Two counting arms turn on the face of a dividing head's hole plate and must stay where a finger leaves them. A clip is to press on their rings. Heights are from the plate's face.

- The rings are stacked 5 mm high, 36 mm outside, around a 19.95 mm pilot.
- The pilot has a groove, 17.5 mm in diameter, from 5.0 to 6.2 mm high.
- An 11 mm washer and its screw stand on the arms, 20.5 mm from the axis. The clip turns with them and must leave them free.
- A crank passes 13 mm above the plate, on a 24 mm washer at 11.5 mm.
- Pressing force wanted: 20 to 40 N.
- It must come off and go on by hand, without tools, whenever the plate is changed.
- Chips, oil and coolant.
- 2,000 a year.

A wire ring would hold the arms on but hardly press them. A bowed horseshoe does both: its flat middle bears up in the groove and its two wings press down on the upper ring.

It is laser cut from 0.5 mm spring steel strip and bent. The outline is 35 mm across, just inside the rings' edge. The flat is 21 mm wide, and beyond it each wing slopes down 6° as fitted, which drops its edge 0.74 mm onto the ring. The free wings need more bend than that; 5° extra is estimated to give about 27 N, to be tested.

The inner bore is 17.6 mm and the mouth 17.3 mm, so the clip snaps 0.2 mm over the groove and cannot slide off by itself. The mouth faces the washer and leaves about 3 mm on either side of it. Opposite, a 10 mm wide tab turns up for the thumb. Its top is 9.7 mm above the plate, below the crank.

The part in build123d (millimetres):

```python
"""Spring clip. A bowed horseshoe: its middle bears in the pilot's groove, its wings press on the upper ring.

Drawn as fitted, without the free wings' extra bend. z = 0 is the underside of the flat, 5.74 mm above the plate's face; the mouth opens toward +X.
"""

from math import radians, tan
from build123d import *

CUT = Mode.SUBTRACT
CLIP_D, CLIP_T, CLIP_BORE, CLIP_MOUTH, CLIP_FLAT, CLIP_BEND, CLIP_R = 35, 0.5, 17.6, 17.3, 10.5, 6, 2
CLIP_BACK, TAB_W, TAB_H = 13, 10, 4


def clip_outline():
    with BuildSketch() as outline:
        Circle(CLIP_D / 2)
        split(bisect_by=Plane.YZ.offset(-CLIP_BACK))
        Circle(CLIP_BORE / 2, mode=CUT)
        Rectangle(CLIP_D, CLIP_MOUTH, align=(Align.MIN, Align.CENTER), mode=CUT)
    return outline.sketch


drop = (CLIP_D - CLIP_FLAT) * tan(radians(CLIP_BEND))
with BuildPart() as clip:
    with BuildSketch(Plane.YZ):
        bow = [(-CLIP_D, -drop), (-CLIP_FLAT, 0), (CLIP_FLAT, 0), (CLIP_D, -drop)]
        Polygon(*bow, *[(y, z + CLIP_T) for y, z in reversed(bow)], align=None)
    extrude(amount=CLIP_D, both=True)
    extrude(clip_outline(), CLIP_D, both=True, mode=Mode.INTERSECT)
    with BuildSketch(Plane.YZ.offset(-CLIP_BACK)):
        Rectangle(TAB_W, CLIP_T, align=(Align.CENTER, Align.MIN))
    revolve(axis=Axis((-CLIP_BACK, 0, CLIP_T + CLIP_R), (0, 1, 0)), revolution_arc=90)
    extrude(clip.faces().sort_by(Axis.Z)[-1], TAB_H - CLIP_R - CLIP_T)

result = clip.part
```
